The rear upright corner of a flight case that is on the right seen from behind also carries the hinges of its service door, and 20 such corner profiles are needed a year. With heights from the ground and distances from the corner's outer edge, the two 9 mm plywood walls stand 1.5 mm inside the outline; steel braces are riveted through both faces 21 and 33 mm from the edge at heights of 50, 190 and 389 mm, and 25 mm from it at 578 mm; on the rear face two hinges have rivets 20 mm from the edge at 303, 337, 511 and 545 mm. A rim covers everything above 584 mm, the walls start at 16.5 mm, all rivets are 4 mm, and the door weighs about 0.7 kg with its centre 164 mm from the hinge pin.

The door itself loads the corner lightly: 0.7 × 9.81 × 164 / 208 = 5 N of pull at the upper hinge. Transport knocks matter more, and a continuous metal corner spreads them over both walls.

I saw it from stock aluminium angle, 40 × 40 × 1.5 mm. The wall thickness fills the step outside the plywood. The 40 mm legs leave 7 mm from the centres of the outermost rivets, at 33 mm, to the edge.

The bar runs from 15 to 584 mm, so it covers the walls' lower ends and stops under the rim. Seven holes in each leg take the braces. The rear leg gets four more for the hinges, whose rivets thus go through metal and plywood together. Their inner ends come out on bare plywood, so each is set on a washer, which keeps it from pulling into the wood. Every hole is 4.1 mm, drilled square to its leg.

The part in CadQuery (millimetres):

```python
"""Hinge angle."""

import cadquery as cq

CASE_W = 570
DECK_Z = 600

PROFILE_WALL = 1.5
FOOT_H = 15
CORNER_LEG = 40
RIM_H = 16
BRACE_H = 28
BRACE_Z, TOP_BRACE_Z = (389, 190, 50), DECK_Z - BRACE_H / 2
BRACE_RIVETS, TOP_BRACE_RIVETS = [(21, 0), (33, 0)], [(25, -8), (50, 6)]  # from the corner, and above the brace's middle
RIVET_HOLE = 4.1
DOOR_Z = 424
HINGE_X = -CASE_W / 2 - 2
HINGE_Z = (DOOR_Z + 104, DOOR_Z - 104)
HINGE_RIVETS = [(22, 17), (22, -17)]


def angle_bar(leg, wall, start, end):
    """Stock angle along z, with its corner on the axis and its legs along x and y."""
    return (
        cq.Workplane("XY", origin=(0, 0, start))
        .polyline([(0, 0), (leg, 0), (leg, wall), (wall, wall), (wall, leg), (0, leg)])
        .close()
        .extrude(end - start)
    )


more = [(HINGE_X + CASE_W / 2 + a, z + b) for z in HINGE_Z for a, b in HINGE_RIVETS]

spots = [(a, z + b) for z in BRACE_Z for a, b in BRACE_RIVETS] + [(TOP_BRACE_RIVETS[0][0], TOP_BRACE_Z + TOP_BRACE_RIVETS[0][1])]
stock = angle_bar(CORNER_LEG, PROFILE_WALL, FOOT_H, DECK_Z - RIM_H)

result = (
    stock
    .cut(cq.Workplane("XZ").pushPoints(spots).circle(RIVET_HOLE / 2).extrude(-PROFILE_WALL))
    .cut(cq.Workplane("YZ").pushPoints([*spots, *more]).circle(RIVET_HOLE / 2).extrude(PROFILE_WALL))
)
```
